Lubricating oil from the press's slide guides and gear case comes down behind the slide, up to 4 L/min in all. We need a channel that collects it across the press and leads it to one drain.

Heights are from the floor; sideways and fore-and-aft positions are from the press's middle and the overflow pipe's axis. That 28 mm pipe ends 165 mm to the left, at 1,609 mm. Two trays, 537 to 620 mm out on either side, spill from their rear ends 20 mm forward of the axis; their undersides are at 1,605 mm.

The uprights stand 1,240 mm apart. A 3 mm steel end plate on each closes and carries the channel, with its top at 1,580 mm. The drain socket, 22 mm in bore, sits 500 mm to the left on the axis, its upper face at 1,520 mm. Hose elbows on the moving slide pass 73 mm forward of the axis. Yearly need: 24.

Three streams of oil have to land in one channel and leave by one socket. I fold it from a single piece of 3 mm DC01 sheet, laser cut with its drain hole. Two bends make the U, so there is no lengthwise seam to leak; only the end plates and the drain socket are welded on.

The channel is 1,230 mm long, which is the gap between the uprights less the two end plates and 2 mm of play on each side. It is 100 mm wide, centred on the overflow pipe. The front wall therefore stands 50 mm forward: the trays spill 30 mm behind its outer face, and the slide's elbows still pass.

Without that play the channel couldn't be relied on to go in: at 1,234 mm, with its end plates welded on, it would measure 1,240 mm, the whole gap between the uprights. Now it measures 1,236 mm with them, and washers behind the end plates fill the 2 mm left on each side. The trays reach right out to the uprights, so a bead of oil-resistant sealant must close this gap along the top of each end plate, or oil will run down behind it.

The walls are 60 mm high, from the socket's face to the top of the end plates, and stay 25 mm below the trays. Inside, 94 x 57 x 1,230 mm holds 6.6 L. That is over one and a half minutes of the full flow even with the drain blocked. The drain hole is 22 mm, like the socket's bore, so no step holds oil back.

The part in build123d (millimetres):

```python
"""Gutter. The origin is on the floor under the press's middle, with y toward the rear; the overflow pipe's axis lies at y = 500."""

from build123d import *

HALF_GAP = 620  # between the uprights
PIPE_D = 28
PIPE_WALL = 3
PIPE_BORE = PIPE_D - 2 * PIPE_WALL
GUTTER_Y = (450, 550)
GUTTER_Z = (1520, 1580)
GUTTER_T = 3
GUTTER_PLAY = 2  # between each end plate and its upright, filled by washers
GUTTER_DRAIN_X = -500
CUT = Mode.SUBTRACT
WAY = {"+x": (1, 0, 0), "-x": (-1, 0, 0), "+y": (0, 1, 0), "-y": (0, -1, 0), "+z": (0, 0, 1), "-z": (0, 0, -1)}


def both(half):
    return (-half, half)


def across(axis, station):
    return {"x": Plane.YZ.offset(station), "y": Plane.XZ.offset(-station), "z": Plane.XY.offset(station)}[axis]


def facing(way, station, places):
    """Locations on a face, each with its z axis pointing that way."""
    return [Plane(across(way[1], station).from_local_coords(p), x_dir=(0, 1, 0) if way[1] == "x" else (1, 0, 0), z_dir=WAY[way]).location for p in places]


def outline(corners):
    """A closed sketch through corners (u, v) or (u, v, radius)."""
    with BuildSketch() as sketch:
        Polygon(*[c[:2] for c in corners], align=None)
        for corner in corners:
            if len(corner) > 2 and corner[2]:
                fillet(sketch.vertices().sort_by_distance((*corner[:2], 0))[0], corner[2])
    return sketch.sketch


def folded(line, thickness, radius=None):
    """The section of bent sheet: one face follows the line, and the metal lies to its left."""
    radius = radius or thickness
    points = [Vector(p) for p in line]
    runs = [(b - a).normalized() for a, b in zip(points, points[1:])]
    face, back = [], []
    for point, before, after in zip(points, [runs[0], *runs], [*runs, runs[-1]]):
        inner = point + Vector(0, 0, 1).cross(before + after) * (thickness / (1 + before.dot(after)))
        turn = before.cross(after).Z
        radii = (0, 0) if abs(turn) < 1e-6 else (radius + thickness, radius) if turn > 0 else (radius, radius + thickness)
        face.append((point.X, point.Y, radii[0]))
        back.append((inner.X, inner.Y, radii[1]))
    return outline(face + back[::-1])


def prism(axis, span, sketch, mode=Mode.ADD):
    extrude(across(axis, min(span)) * sketch, amount=abs(span[1] - span[0]), dir=WAY["+" + axis], mode=mode)


def boss(axis, span, diameter, places=((0, 0),), mode=Mode.ADD):
    with Locations(*facing("+" + axis, sum(span) / 2, places)):
        Cylinder(diameter / 2, abs(span[1] - span[0]), mode=mode)


def bore(axis, span, diameter, places=((0, 0),)):
    boss(axis, span, diameter, places, CUT)


GUTTER_MIDDLE = sum(GUTTER_Y) / 2

(front, back), (floor, top) = GUTTER_Y, GUTTER_Z
with BuildPart() as channel:
    prism("x", both(HALF_GAP - GUTTER_PLAY - GUTTER_T), folded([(front, top), (front, floor), (back, floor), (back, top)], GUTTER_T))
    bore("z", GUTTER_Z, PIPE_BORE, [(GUTTER_DRAIN_X, GUTTER_MIDDLE)])

result = channel.part
```
